- Two of these enclose a small camera that a user tilts by hand, from level to straight down.
- Datum: tilt axis and the camera's middle plane (mm).
- Bearings: saddles with 4.2 bores, from 8.4 to 9.4 either side of the middle plane.
- Friction: an O-ring, 4 inside, 1 mm cord, on the axis at each side, squeezed to 0.8 against the bay's wall at 8.4.
- Lens module: board 8.5 square and 1 thick, housing 8 square and 4 deep, barrel 6.6 across reaching 8.9 forward. A 6 mm ribbon leaves at the rear, 35° below level.
- Bay: rear wall 9.3 from the axis, its top 0.8 below axis height, with a gap 8 wide in the middle for the ribbon. End stops, 4 to 9 from the middle plane, behind the axis for level and above it for straight down; both can be met between 9.7 and 10.3 from the axis.
- A 15 N thumb at the lens, against a stop, puts about 15 N on each bearing.
- 100,000 a year.

I split the housing at its middle plane, so the lens module drops in and each half carries its own pivot. Each half has a peg on one side and a hole on the other, 6.4 mm from the axis. Turned over, it fits its twin, and one ABS mould makes both. The pegs are loose in their holes and only locate the halves; solvent cement on the joint holds them together.

The barrel has a radius of 8.5 and is 7.6 mm long per half, which leaves the 0.8 mm gap for the O-ring. The pivot is 4 mm across and 2.4 long, cored to 2 mm to keep its wall even. With 15 N about 1.3 mm from its root, it sees 20 N·mm over 5.9 mm³, or 3 to 4 MPa.

A lug reaches 11.4 mm from the axis and 6.5 mm sideways, so it overlaps both stops. Two ribs cradle the module, and a bezel stands 0.3 mm proud of the lens. Ribbon slots lie 35° above and below level, because the halves are used both ways up.

The part in OpenSCAD (millimetres):

```openscad
// Camera half. It lies with the tilt axis along z and the camera's middle plane at z = 0, and looks toward -x.

$fn = 96;
eps = 0.01;

WALL = 0.9;  // of the shells
STOUT = 1;  // of the small mouldings
DRAFT = 0.6;  // degrees, on ribs, bosses and bores
CLEAR = 1.6;
PIN_D = 1.5;
CAMERA_R = 8.5;
CAMERA_HALF = 7.6;
PIVOT_D = 4;
PIVOT_L = 2.4;
LENS_D = 6.6;
BEZEL_D = 9;
BEZEL_OUT = 9.2;
SENSOR = 8.5;
SENSOR_Y = 0.5;
LUG_R = 11.4;
LUG_T = 1.6;
LUG_L = 6.5;
RIBBON_W = 6;
RIBBON_ANGLE = 35;
CAMERA_PEG_R = 6.4;

CAMERA_PROFILE = [[CAMERA_R, 0], [CAMERA_R - 0.1, CAMERA_HALF - 0.8], [CAMERA_R - 0.9, CAMERA_HALF]];
roof = CAMERA_HALF - WALL / 2;

// A block of these sizes at its tip, which grows toward its root.
module rib(x0, x1, y0, y1, root, tip, draft = DRAFT) {
    length = abs(tip - root);
    grow = length * tan(draft);
    w = abs(x1 - x0);
    d = abs(y1 - y0);
    translate([(x0 + x1) / 2, (y0 + y1) / 2, root])
        mirror([0, 0, tip < root ? 1 : 0])
            linear_extrude(height = length, scale = [w / (w + 2 * grow), d / (d + 2 * grow)])
                square([w + 2 * grow, d + 2 * grow], center = true);
}

// A boss or core pin of this diameter at its tip, which grows toward its root.
module post(x, y, d, root, tip, draft = DRAFT) {
    length = abs(tip - root);
    translate([x, y, root])
        mirror([0, 0, tip < root ? 1 : 0])
            cylinder(h = length, r1 = d / 2 + length * tan(draft), r2 = d / 2);
}

// A round body on a profile of [radius, height].
module turned(profile) {
    rotate_extrude()
        polygon(concat([[0, profile[0][1]]], profile, [[0, profile[len(profile) - 1][1]]]));
}

// The room behind the camera's wall. It runs on past the rim.
module camera_room(wall) {
    lean = (CAMERA_PROFILE[0][0] - CAMERA_PROFILE[1][0]) / CAMERA_PROFILE[1][1];
    rotate_extrude()
        intersection() {
            translate([0, -1]) square([CAMERA_R + 1, CAMERA_HALF + 1]);
            offset(delta = -wall)
                polygon([
                    [-3, -3],
                    [CAMERA_R + 3 * lean, -3],
                    CAMERA_PROFILE[1],
                    CAMERA_PROFILE[2],
                    [-3, CAMERA_HALF]
                ]);
        }
}

module bezel() {
    intersection() {
        rotate([0, -90, 0])
            turned([[BEZEL_D / 2, 0], [BEZEL_D / 2, BEZEL_OUT - 0.3], [BEZEL_D / 2 - 0.3, BEZEL_OUT]]);
        translate([-BEZEL_OUT - 1, -BEZEL_D, 0]) cube([BEZEL_OUT + 2, 2 * BEZEL_D, BEZEL_D]);
    }
}

module camera_openings() {
    rotate([0, -90, 0]) post(0, 0, LENS_D + 0.1, 0, BEZEL_OUT + 1, 0);
    for (s = [1, -1])
        rotate([0, 0, s * RIBBON_ANGLE])
            rib(CAMERA_R - 2, CAMERA_R + 0.3, -0.6, 0.6, -1, RIBBON_W / 2 + 0.2);
}

module camera_shell() {
    difference() {
        union() {
            bezel();
            turned(CAMERA_PROFILE);
            rib(0, LUG_R, -LUG_T / 2, LUG_T / 2, 0, LUG_L);
            translate([0, 0, CAMERA_HALF])
                turned([[PIVOT_D / 2, -STOUT / 2], [PIVOT_D / 2, PIVOT_L - 0.3], [PIVOT_D / 2 - 0.3, PIVOT_L]]);
        }
        camera_room(STOUT);
        post(0, 0, PIVOT_D - 2 * STOUT, CAMERA_HALF - STOUT - eps, CAMERA_HALF + PIVOT_L - STOUT);
    }
}

module camera_half() {
    difference() {
        union() {
            camera_shell();
            // Two ribs cradle the lens module
            difference() {
                for (s = [1, -1])
                    rib(SENSOR_Y - 5.2, SENSOR_Y + 2.2, s * 2.2, s * (2.2 + STOUT), roof, 3);
                translate([SENSOR_Y - 4.05, -SENSOR, 0]) cube([5.1, 2 * SENSOR, SENSOR / 2 + 0.05]);
            }
            for (s = [1, -1])
                post(0, s * CAMERA_PEG_R, CLEAR + 2 * STOUT, roof - 0.3, 0);
            translate([0, CAMERA_PEG_R, 0])
                mirror([0, 0, 1])
                    turned([[PIN_D / 2, -0.5], [PIN_D / 2, 2.2], [PIN_D / 2 - 0.25, 2.5]]);
        }
        post(0, -CAMERA_PEG_R, CLEAR, -eps, 3, 0);
        camera_openings();
    }
}

camera_half();
```
